In the tail of a wheeled robot, one part carries the battery and both rear wheels. Datum: centre plane, top of the 4 mm floor plate, and the mast's rear face (y 0, forward positive).
- Battery: 6.3 kg, 164 wide, 188 long. It slides in from behind with its underside at z 45; its foot has M5 clearance holes at x ±22, y -204.
- Wheels: 75 x 30, centres at x ±63, y -192, z 1.5, in windows of the plate that begin at y -152.5 and widen to x ±89.5 between y -174 and -210. Hubs are 34 long, for 8 mm bolts. Load up to 135 N each.
- Floor plate: M4 threads at x ±96, y -38, -85 and -132.
- A strap over the battery is screwed to the part's sides with M4 at y -42 and -66, z 24.
- Below the battery, a case 40 wide and 24 high, with cables running forward, stays free.
- The mast's shoe begins at y -25.
- 100 a year, indoors.

Battery and wheels lie one above the other, so a single top-hat section serves both. It is laser-cut from 3 mm S235, folded four times and zinc-plated. The shelf is 166 mm wide, with its top at z 45, and leaves 42 mm of height below for the case and cables.

Feet with six holes stand on the floor plate. They end 142 mm behind the mast, because the wheel windows begin further back. There the sides run down as two lugs through the windows, each with an 8.4 mm hole for a wheel bolt.

The wheel hangs inside its lug, 18.5 mm from the middle of the sheet: 135 N x 18.5 mm = 2.5 N m. At the hole about 20 mm of width remains, so the stress is about 80 MPa.

The strap's threads are tapped straight into the sides. The battery's two screws are used at every battery change, so they get pressed-in M5 nuts.

The part in build123d (millimetres):

```python
"""Battery tray. A shelf on which the battery slides in and out. Its legs carry the rear wheels.
Here z = 0 is the ground, 36 under the floor plate's top, and y = 0 lies 2 behind the mast's rear face."""

import math
from build123d import *

BASE_LOW = 36
REAR_OMNI = (75, 30)
REAR_Y = -190
BATTERY = (164, 188, 100)
BATTERY_Z = 81
BATTERY_SCREWS = [(-22, -202), (22, -202)]
TRAY_T, TRAY_HALF, TRAY_FRONT, TRAY_HEEL, TRAY_REAR, TRAY_FOOT = 3, BATTERY[0] / 2 + 1, -26, -140, -212, 104  # its feet run from the front to the heel
TRAY_SCREWS = [(side * 96, y) for side in (1, -1) for y in (-36, -83, -130)]
STRAP_Y = -52
STRAP_HOLES = 24
STRAP_SCREW_Z = 60
X = Vector(1, 0, 0)
Z = Vector(0, 0, 1)
SIDES = (1, -1)


def at(point, way=Z, x_dir=None):
    """A place whose z points that way."""
    way = Vector(way).normalized()
    return Plane(Vector(point), x_dir=x_dir or (X if abs(way.Z) > 0.99 else Z.cross(way)), z_dir=way).location


def rod(point, way, d, length):
    return Solid.make_cylinder(d / 2, length, Plane(at(point, way)))


def discs(d, points):
    with BuildSketch() as holes, Locations(*points):
        Circle(d / 2)
    return holes.sketch


def strip(points, t):
    """The section of a sheet t thick whose middle runs through the points, with bends of inner radius t."""
    points = [Vector(p) for p in points]
    ways = [(b - a).normalized() for a, b in zip(points, points[1:])]
    lefts = [Z.cross(way) * t / 2 for way in ways]
    shifts = [lefts[0], *((a + b) / (1 + u.dot(v)) for a, b, u, v in zip(lefts, lefts[1:], ways, ways[1:])), lefts[-1]]
    with BuildSketch() as section:
        Polygon(*(p - s for p, s in zip(points, shifts)), *[p + s for p, s in zip(points, shifts)][::-1], align=None)
        for point, shift, a, b in zip(points[1:], shifts[1:], ways, ways[1:]):
            inner = shift * math.copysign(1, a.cross(b).Z)
            fillet(section.vertices().sort_by_distance(point + inner)[0], t)
            fillet(section.vertices().sort_by_distance(point - inner)[0], 2 * t)
    return section.sketch


def pair(centre, apart):
    return [(centre[0] + side * apart / 2, centre[1]) for side in SIDES]


REAR_Z = REAR_OMNI[0] / 2
STRAP_SCREWS = [y for y, _ in pair((STRAP_Y, 0), STRAP_HOLES)]


def hat(span, height, foot, width, t):
    """A top hat across x whose feet stand on z = 0; span and height are inside."""
    a, b = span / 2 + t / 2, height + t / 2
    return extrude(Plane.XZ * strip([(-foot, t / 2), (-a, t / 2), (-a, b), (a, b), (a, t / 2), (foot, t / 2)], t), width / 2, both=True, mode=Mode.PRIVATE)


t, relief, boss = TRAY_T, BASE_LOW + 10, 12
with BuildPart() as tray:
    add(Pos(0, (TRAY_FRONT + TRAY_REAR) / 2, BASE_LOW) * hat(2 * (TRAY_HALF - t), BATTERY_Z - t - BASE_LOW, TRAY_FOOT, TRAY_FRONT - TRAY_REAR, t))
    with Locations((0, TRAY_HEEL, relief)):
        Box(2 * TRAY_FOOT, TRAY_HEEL - TRAY_REAR, relief, align=(Align.CENTER, Align.MAX, Align.MAX), mode=Mode.SUBTRACT)
    for x in (-TRAY_HALF, TRAY_HALF - t):
        with BuildSketch(Plane.YZ.offset(x)) as lug, Locations((REAR_Y, relief)):
            Trapezoid(2 * boss + 8, relief - REAR_Z + boss, 80, rotation=180, align=(Align.CENTER, Align.MIN))
            fillet(lug.vertices().group_by(Axis.Y)[0], 8)
        extrude(amount=t)
    add([rod((-TRAY_HALF, y, z), X, d, 2 * TRAY_HALF) for y, z, d in ((REAR_Y, REAR_Z, 8.4), *((y, STRAP_SCREW_Z, 4) for y in STRAP_SCREWS))], mode=Mode.SUBTRACT)
    extrude(discs(5, TRAY_SCREWS) + discs(6.4, BATTERY_SCREWS), BATTERY_Z, mode=Mode.SUBTRACT)

result = tray.part
```
